A gearmotor lies on top of the brush head, just behind its rail, in rain and spray. It is sealed, but we want the water and knocks kept off it from the front and above. Please design a cover that carries no load.

Datum: the motor's axis at its output face.
- The motor is 56 mm across and runs back 166 mm from the face. Its cable leaves low on the rear side.
- The rail's top is 5.3 mm below the axis, from 38 to 68 mm ahead of it. A slot along its middle takes M6 nuts.
- A coupling starts 4 mm beyond the output face. Its set screws must stay open from above.
- An end plate stands 26 mm beyond the face.

It should come off with the motor in place. One a robot, 300 a year.

With no load to carry, 1.2 mm 5052-H32 is enough: laser-cut, folded twice and powder-coated.

The foot lies on the rail. From it a front wall rises, leaning back at 70 degrees, and a roof then falls to the rear at 32 degrees so that water runs off. The wall clears the motor by about 7 mm and the roof by 2 mm. The rear and underside stay open for the cable and for cooling. The roof runs 65 mm down its slope, which brings its edge 7 mm behind the motor. At 50 mm it would end 5 mm short of the motor's rear side: rain would reach that strip, and the roof's own water would drip onto the motor.

The cover is 178 mm long. It starts 7 mm behind the motor's back end, where a length of 165 mm would leave the last 6 mm open to rain, and ends 5 mm past the motor's face, so the coupling's screws stay in reach. Only the foot goes on, as a tab, to within 1 mm of the end plate. It carries the second of two M6 screws, 168 mm apart, both open from above.

The part in OpenSCAD (millimetres):

```openscad
// Motor cowl. About the motor's axis (x), with its face at x = 0: a foot on the rail, and a roof over the motor.

$fn = 96;
eps = 0.01;

CLEAR_M6 = 6.6;
SKIN = 1.2;  // the cowl's sheet; bends have one thickness of inner radius
BRUSH_Y = -211;
BRUSH_D = 150;
BRISTLE_PRESS = 17;
BRUSH_Z = BRUSH_D / 2 - BRISTLE_PRESS;
HEAD_RAIL_U = 38;
HEAD_RAIL_V = 88.5;
HEAD_CELL = 30;
HEAD_HALF = 604;
HEAD_RAIL_Y = BRUSH_Y + HEAD_RAIL_U;
HEAD_RAIL_Z = BRUSH_Z + HEAD_RAIL_V;
HEAD_RAIL_TOP = HEAD_RAIL_Z + HEAD_CELL / 2;
CENTRES = 142;
CHAIN_ANGLE = 50;
MOTOR_U = CENTRES * cos(CHAIN_ANGLE);
MOTOR_V = CENTRES * sin(CHAIN_ANGLE);
MOTOR_Y = BRUSH_Y + MOTOR_U;
MOTOR_Z = BRUSH_Z + MOTOR_V;
MOTOR_X = 578;
COWL_X = 405;
COWL_END = 583;
COWL_FOOT = 13;
COWL_SCREWS = [427, 595];
COWL_SLOPE = 70;
COWL_FACE = 35.5;
COWL_RISE = 57;
COWL_FALL = 32;
COWL_ROOF = 65;

function polar(radius, angle) = radius * [cos(angle), sin(angle)];
function heading(a, b) = atan2(b[1] - a[1], b[0] - a[0]);

// The arc around corner b, at a distance to the left of the middle line.
function bend(a, b, c, radius, left, steps = 24) =
    let (
        from = heading(a, b),
        turn = heading(b, c) - from,
        r = sign(turn) * radius,
        centre = b - polar(radius * tan(abs(turn) / 2), from) + polar(r, from + 90)
    )
    [for (i = [0:steps]) centre + polar(left - r, from + turn * i / steps + 90)];

// One face of the sheet, from end to end.
function face(middle, radius, left) =
    let (n = len(middle))
    concat(
        [middle[0] + polar(left, heading(middle[0], middle[1]) + 90)],
        [for (i = [1:1:n - 2], p = bend(middle[i - 1], middle[i], middle[i + 1], radius, left)) p],
        [middle[n - 1] + polar(left, heading(middle[n - 2], middle[n - 1]) + 90)]
    );

// The section of a folded sheet along its middle line.
module folded(thickness, middle) {
    right = face(middle, 1.5 * thickness, -thickness / 2);
    left = face(middle, 1.5 * thickness, thickness / 2);
    polygon(concat(right, [for (i = [len(left) - 1:-1:0]) left[i]]));
}

foot = HEAD_RAIL_TOP + SKIN / 2 - MOTOR_Z;
rail = HEAD_RAIL_Y - MOTOR_Y;
heel = [(foot * cos(COWL_SLOPE) - COWL_FACE) / sin(COWL_SLOPE), foot];
ridge = heel + polar(COWL_RISE, COWL_SLOPE);
start = COWL_X - MOTOR_X;
roof_end = COWL_END - MOTOR_X;
foot_end = HEAD_HALF - MOTOR_X - 1;

difference() {
    translate([start, 0, 0])
        rotate([90, 0, 90])
            linear_extrude(foot_end - start)
                folded(SKIN, [
                    [rail - COWL_FOOT, foot],
                    heel,
                    ridge,
                    ridge + polar(COWL_ROOF, -COWL_FALL)
                ]);

    // Past the roof's end, only the foot runs on along the rail.
    translate([roof_end, rail + 10, foot - SKIN])
        cube([foot_end - roof_end + eps, 2 * COWL_ROOF, COWL_RISE + 2 * SKIN]);

    // Screws into the rail.
    for (x = COWL_SCREWS)
        translate([x - MOTOR_X, rail, foot - SKIN / 2 - eps])
            cylinder(d = CLEAR_M6, h = SKIN + 2 * eps);
}
```
